Background: a delta printer's electrics, mains included, lie in its base under a heated bed. The base needs a lid through which the wiring can be seen. Origin on the printer's axis.
- It lies on three slotted beams, 20 wide, centre lines 211 out, 120° apart, one in front at -90°.
- Three bed posts, 12 across, pass at radius 178: -40°, 80° and 200°. They lean slightly as the bed grows.
- On each tower line, midway between beams, belt and cables need a way 66 wide from radius 267 outward. A raised collar begins at 340.
- The bed's insulation, 320 across, hangs 5.1 mm above the beams. A shield 300 across hangs 3.7 mm above them.
- With the bed off, a repairer works on the boards through this lid. The 230 V wires and terminals below have a cover of their own.
- The bed runs at 90 °C.
- 20 a year.

Clear, close to a 90 °C bed and above mains wiring: that leaves flame-retardant polycarbonate. Acrylic softens near that temperature and burns. A laser chars polycarbonate, so the sheet is routed.

The sheet is 4 mm thick, which leaves 1.1 mm under the insulation. The shield hangs lower than the sheet's top face, so it needs an opening. I make that 306 mm: 3 mm clear all round, wide enough for both arms, and closed by the shield when the bed is on. With the bed off, only the mains wiring's own cover keeps hands from 230 V, so it stays on, and the mains plug is pulled before the bed is lifted.

Post holes are 16 mm, 2 mm clear around each post, so a leaning post does not touch. They stay 17 mm from the large opening.

At each tower a notch starts at radius 265, 72 mm wide at its inner end, and the sheet ends at 327, short of the collar. Its sides lie 223 mm out and cover the beams. Six 4.2 mm holes, two to a beam, take the screws with room for the plastic to expand.

CAD program (build123d, mm):

```python
"""Deck."""

import math
from build123d import *

CELL = 20
FACE = 226
WALL = 5
BEAM_OUT = FACE - WALL
BEAM_MID = BEAM_OUT - CELL / 2
DECK = 4
HATCH = 306  # opening in the deck under the bed, through which the base is wired and serviced
LID_SCREWS = (-130, 130)
R_MOTOR = 264
BED_EAR = 178
BED_EAR_ANGLES = (-40, 80, 200)
POSTS = [(BED_EAR * math.cos(math.radians(a)), BED_EAR * math.sin(math.radians(a))) for a in BED_EAR_ANGLES]
POST_D = 12
CUT = Mode.SUBTRACT
SIDES = [Rot(0, 0, a) for a in (0, 120, 240)]  # -y toward the beam


def mirrored(points):
    return [*points, *((-x, y) for x, y in points[::-1])]


def turned(points, place):
    return [tuple((place * Pos(x, y)).position)[:2] for x, y in points]


def thrice(points):
    return [p for side in SIDES for p in turned(points, side)]


def flank(r, out):
    """The point of a corner at radius r on the plane that lies out from the middle."""
    return ((out - r / 2) / math.cos(math.radians(30)), r)


def outline(points, plane=Plane.XY, radius=0):
    with BuildSketch(plane) as shape:
        area = sum(a[0] * b[1] - a[1] * b[0] for a, b in zip(points, [*points[1:], points[0]]))
        Polygon(*(points if area > 0 else points[::-1]), align=None)
        if radius:
            fillet(shape.vertices(), radius)
    return shape.sketch


with BuildPart() as deck:
    with BuildSketch():
        add(outline(thrice(mirrored([flank(327, BEAM_OUT + 2), (44, 327), (36, R_MOTOR + 1)])), radius=3))
        with Locations(*thrice([(x, -BEAM_MID) for x in LID_SCREWS])):
            Circle(2.1, mode=CUT)
        with Locations(*POSTS):
            Circle(POST_D / 2 + 2, mode=CUT)
        Circle(HATCH / 2, mode=CUT)
    extrude(amount=DECK)

result = deck.part
```
